Right outer panel of a benchtop instrument's base, whose heating unit lifts off the top. Millimetres: x from the centre plane, y rearward, z above the bench.

- Skin, flush with neighbours: sphere of radius 8,000, outermost at x 165, y 230, z 80. Below, a cylinder of radius 3,000 along y, lowest at x 0, z 9. In front, one of radius 1,400, foremost on a line through x 0, y -5, z 90 that leans 27° forward. Edges are rounded 32 in front, 22 below and 8 behind.
- Neighbours' edges in (y, z): front frame (0, 93), (27, 93), (131, 203), (194, 203), with its two middle corners rounded 20; heating unit (194, 203), (207, 183), then level to the rear at y 548.
- Bottom cover reaches x 104 in front, 123 behind; rear panel reaches x 147 and down to z 22, with 16 mm corners.
- Chassis wall: outer face x 143, y 85 to 522, top z 163; 4.5 holes at (110, 75), (490, 95), (205, 153), (490, 153), (109.5, 138.3), (137, 153.5).
- Deck, fixed inside the chassis: behind that wall an ear reaches x 147, y 524 to 536, z 136 to 174.
- Fingers reach under the heating unit's edge at y 382.
- With it off, no 12 mm finger passes beside the chassis behind y 166.
- Mains inside; wiped with 70% ethanol.
- 3,000 a year; any mould must be one-pull.

Fixings, finger hold and finger guard all have to come out of one tool, so everything on the inside runs along x, the way the tool opens. PC-ABS V0 stops burning by itself, which matters beside mains parts. Its resistance to ethanol is to be tested.

- **Wall:** 3 mm throughout. The upper and front edges lean 0.6° so that they release.
- **Bosses:** six reach in to the chassis at x = 143. They are cored 3.5 mm for thread-forming screws driven from inside, so no heads show.
- **Finger scoop:** radius 16 mm about a line at x = 170. That line lies outside the skin, so the scoop has no undercut. It is about 9 mm deep at the top edge.
- **Rib:** skin and chassis stand 13 mm or more apart, enough for a finger. A rib at z = 161, from y = 160 to 520, closes this channel and ends 0.2 mm short of the chassis. Behind the rib, the deck's ear leaves about 9 mm to the skin and to the rear wall, too little for a 12 mm finger.

The part in FreeCAD (millimetres):

```python
"""Right side."""

import FreeCAD as App
import Part
from FreeCAD import Vector
from math import atan, degrees, radians, tan

X, Y, Z = Vector(1, 0, 0), Vector(0, 1, 0), Vector(0, 0, 1)

HALF, REAR, SEAM, WALL, GAP = 165, 548, 183, 3, 0.4
SIDE_R, SIDE_Y, SIDE_Z = 8000, 230, 80
TOP, TOP_R, TOP_Y = 254, 3400, 450
BELLY, BELLY_R, CHIN_R = 9, 3000, 1400
FACE_TILT, CHIN_TILT = 38, 27
FACE = App.Placement(Vector(0, 62.5, 179), App.Rotation(X, FACE_TILT))
CHIN = App.Placement(Vector(0, -5, 90), App.Rotation(X, CHIN_TILT))
SEAM_Y, SEAM_LEAN, EAR_Z, CHIN_Z = 207, 33, 203, 93
PAN_FRONT, PAN_REAR = 104, 123  # half widths of the bottom cover
SCOOP_Y, SCOOP_L, SCOOP_R = 382, 76, 16
BRACKET = -19
BRACKET_SCREWS = [(12, 42), (43, 47)]  # up the slanted front face, and further in than BRACKET
PANEL_X = 147
PANEL_Z = 22
CHASSIS_X = 143
CHASSIS_TOP = 163
LOW_SCREWS = [(110, 75), (490, 95)]
DECK_SCREWS = [(205, 153), (490, 153)]
SIDES = (-1, 1)


def slope(angle):
    return tan(radians(angle))


def ball(r, centre, rotation):
    shape = Part.makeSphere(r)
    shape.Placement = App.Placement(centre, rotation)
    return shape


def roller(r, length, centre):
    """A cylinder along y, about its centre."""
    shape = Part.makeCylinder(r, length, Vector(0, 0, -length / 2))
    shape.Placement = App.Placement(centre, App.Rotation(X, 90))
    return shape


def bosses(d, bore, x0, x1, spots):
    """Cored screw bosses, from their tips at x0 to their roots."""
    length = x1 - x0
    shapes = []
    for y, z in spots:
        tip = Vector(x0, y, z)
        boss = Part.makeCone(d / 2, d / 2 + length * slope(1), length, tip, X)
        core = Part.makeCone(bore / 2, bore / 2 - length * slope(0.6), length, tip, X)
        shapes.append(boss.cut(core))
    return shapes


def rectangle(x, y, z, width, height):
    """A rectangle across x, about its centre."""
    w, h = width / 2, height / 2
    corners = [(-w, -h), (w, -h), (w, h), (-w, h), (-w, -h)]
    return Part.makePolygon([Vector(x, y + a, z + b) for a, b in corners])


def nearest_edge(shape, x, y, z):
    point = Part.Vertex(x, y, z)
    return min(shape.Edges, key=lambda e: e.distToShape(point)[0])


def flat_faces(shape):
    """The plane faces, from front to rear."""
    flats = [f for f in shape.Faces if isinstance(f.Surface, Part.Plane)]
    return sorted(flats, key=lambda f: f.CenterOfMass.y)


def hull(inset=0):
    """The outside of the instrument, or a skin so far inside it."""
    p = Part.makeBox(400, REAR - inset + 76, 300, Vector(-200, -76, TOP / 2 - 150))
    for s in SIDES:
        centre = Vector(s * (HALF - SIDE_R), SIDE_Y, SIDE_Z)
        p = p.common(ball(SIDE_R - inset, centre, App.Rotation(Z, 90)))
    p = p.common(ball(TOP_R - inset, Vector(0, TOP_Y, TOP - TOP_R), App.Rotation(X, 90)))
    p = p.common(roller(BELLY_R - inset, 900, Vector(0, REAR / 2, BELLY + BELLY_R)))
    chin = Part.makeCylinder(CHIN_R - inset, 2000, Vector(0, CHIN_R, -1000))
    chin.Placement = CHIN
    p = p.common(chin)
    above = Part.makeBox(1000, 1000, 1000, Vector(-500, -500, -1.4 * inset))
    above.Placement = FACE
    p = p.cut(above)

    p = p.makeFillet(32 - inset, [nearest_edge(p, s * HALF, 20, 60) for s in SIDES])
    p = p.makeFillet(22 - inset, [nearest_edge(p, HALF, 300, 0)])
    p = p.makeFillet(22 - inset, [nearest_edge(p, s * HALF, 300, TOP) for s in SIDES])
    p = p.makeFillet(8 - inset, flat_faces(p)[-1].Edges)
    if not inset:
        p = p.makeFillet(WALL, flat_faces(p)[0].Edges)
    return p


def seam_at(z):
    """The slanted seam in front of the heating unit."""
    return SEAM_Y - (z - SEAM) * slope(SEAM_LEAN), z


JAW, CHEEK = (27, CHIN_Z), (131, EAR_Z)  # corners of the seam behind the front frame


def side_outline(x, grow):
    """The panel's outline seen from the side, drawn at x and grown all round."""
    outline = [(-90, -40), (650, -40), (650, SEAM), seam_at(SEAM), seam_at(EAR_Z), CHEEK, JAW, (-90, CHIN_Z)]
    rounds = {CHEEK: 20, JAW: -20}  # negative where the corner is hollow
    points = [Vector(x, y, z) for y, z in outline]
    corners = []
    for i, point in enumerate(points):
        # outward normals of the lines before and after the corner
        n1 = (point - points[i - 1]).normalize().cross(X)
        n2 = (points(i + 1) if callable(points) else points[(i + 1) % len(points)]).sub(point).normalize().cross(X)
        mitre = (n1 + n2) * (1 / (1 + n1.dot(n2)))
        r = rounds.get(outline[i], 0)
        if r:
            centre = point - mitre * r
            middle = Vector(mitre).normalize()
            corners.append([centre + n * (r + grow) for n in (n1, middle, n2)])
        else:
            corners.append([point + mitre * grow])
    edges = []
    for corner, following in zip(corners, corners[1:] + corners[:1]):
        if len(corner) == 3:
            edges.append(Part.Arc(*corner).toShape())
        edges.append(Part.makeLine(corner[-1], following[0]))
    return Part.Wire(edges)


def bottom_zone(grow):
    """What the bottom cover takes of belly, chin and back, up to its drafted right edge."""
    p = Part.makeBox(300, 1000, 400, Vector(-300, -200, -50))
    turn = degrees(atan((PAN_REAR - PAN_FRONT) / REAR))
    p.Placement = App.Placement(
        Vector(PAN_FRONT + grow + 1, 0, -40),
        App.Rotation(Z, -turn) * App.Rotation(Y, -0.8),
    )
    return p


def side_zone():
    """What the right side panel takes; its edges are drafted toward the middle."""
    start, end = HALF + 65, 90
    outer = side_outline(start, 0.5)
    inner = side_outline(end, 0.5 - (start - end) * slope(0.6))
    p = Part.makeLoft([outer, inner], True, True)
    window = Part.makeBox(
        2 * PANEL_X + GAP, 210, 300 + GAP, Vector(-PANEL_X - GAP / 2, REAR - 10, PANEL_Z - GAP / 2)
    )
    window = window.makeFillet(16, [e for e in window.Edges if e.BoundBox.YLength > 1])
    return p.cut(bottom_zone(GAP)).cut(window)


def side_form(inset):
    """The hull with the finger scoop under the heating unit's edge."""
    r = SCOOP_R + inset
    centre = Vector(HALF + 5, SCOOP_Y, SEAM + 2)
    p = hull(inset).cut(roller(r, SCOOP_L, centre))
    for s in SIDES:
        p = p.cut(ball(r, centre + Vector(0, s * SCOOP_L / 2, 0), App.Rotation(X, 90)))
    return p


FRONT_SCREWS = [tuple(FACE.multVec(Vector(0, v, BRACKET - w)))[1:] for v, w in BRACKET_SCREWS]
SIDE_SCREWS = LOW_SCREWS + DECK_SCREWS + FRONT_SCREWS


def make_right_side():
    # rib that shuts the channel beside the chassis
    tip = CHASSIS_X + 0.2
    spread = 2 * (HALF - tip) * slope(0.6)
    rib = Part.makeLoft(
        [
            rectangle(tip, 340, CHASSIS_TOP - 2, 360, 1.6),
            rectangle(HALF, 340, CHASSIS_TOP - 2, 360 + spread, 1.6 + spread),
        ],
        True,
        True,
    )
    skin = side_form(0).common(side_zone()).cut(side_form(WALL))
    core = hull(WALL / 2)
    inside = [s.common(core) for s in bosses(8.4, 3.5, CHASSIS_X, HALF, SIDE_SCREWS) + [rib]]
    return skin.multiFuse(inside).removeSplitter()


result = make_right_side()
Part.show(result)
```
